Please design the foot on which our welding robot's pedestal stands. Measure from the centre of its upper face. Four walls of 6 mm steel plate stand on that face; their outer faces form a 450 mm square there and lean inward by 4.4°. The floor has four M16 anchors on a 484 mm square, each with a 30 mm washer, and a socket must get at them from above. In the worst case the arm hits an end stop and tilts the pedestal with 7 kN m for an instant, in any direction. The robot is lifted into place whole, so spare the weight where it does nothing. It lives on a workshop floor among weld spatter. We need 2,000 a year.

The anchors lie outside the walls' corners, so the plate has to reach past them. I make it 530 mm square, which leaves 14 mm of steel beyond each 18 mm hole. Diagonally, 7 kN m over 684 mm pulls one anchor with 10 kN. That force acts 24 mm outside the walls' corner, where the plate is 113 mm wide. At 15 mm thick it bears 10,200 × 24 / (113 × 15² / 6) = 58 MPa, far below the 235 at which S235 yields.

Inside the walls the plate carries little. A 370 mm square opening with 40 mm corners takes out 16 kg and still leaves 34 mm of plate inside the walls for their seams.

The part is flat, so one laser cut makes the outline, opening and holes with no tooling. S235 welds readily to the walls. Paint goes on after welding.

The model, in OpenSCAD:

```openscad
// Pedestal foot. The origin is the centre of its underside; the upper face, from which the brief measures, lies at z = 15.

$fn = 96;

clear_16 = 18;
pedestal_foot = 530;
pedestal_foot_t = 15;
wall_high = 370;
anchors = corners(484, 484);

eps = 0.01;

function corners(length, width, centre = [0, 0]) =
    [for (s = [[1, -1], [1, 1], [-1, 1], [-1, -1]])
        [centre[0] + s[0] * length / 2, centre[1] + s[1] * width / 2]];

module rounded_square(size, r) {
    offset(r = r)
        square(size - 2 * r, center = true);
}

module pierce(points, d) {
    for (p = points)
        translate(p)
            circle(d = d);
}

linear_extrude(height = pedestal_foot_t)
    difference() {
        rounded_square(pedestal_foot, 8);
        rounded_square(wall_high, 40);
        pierce(anchors, clear_16);
    }
```
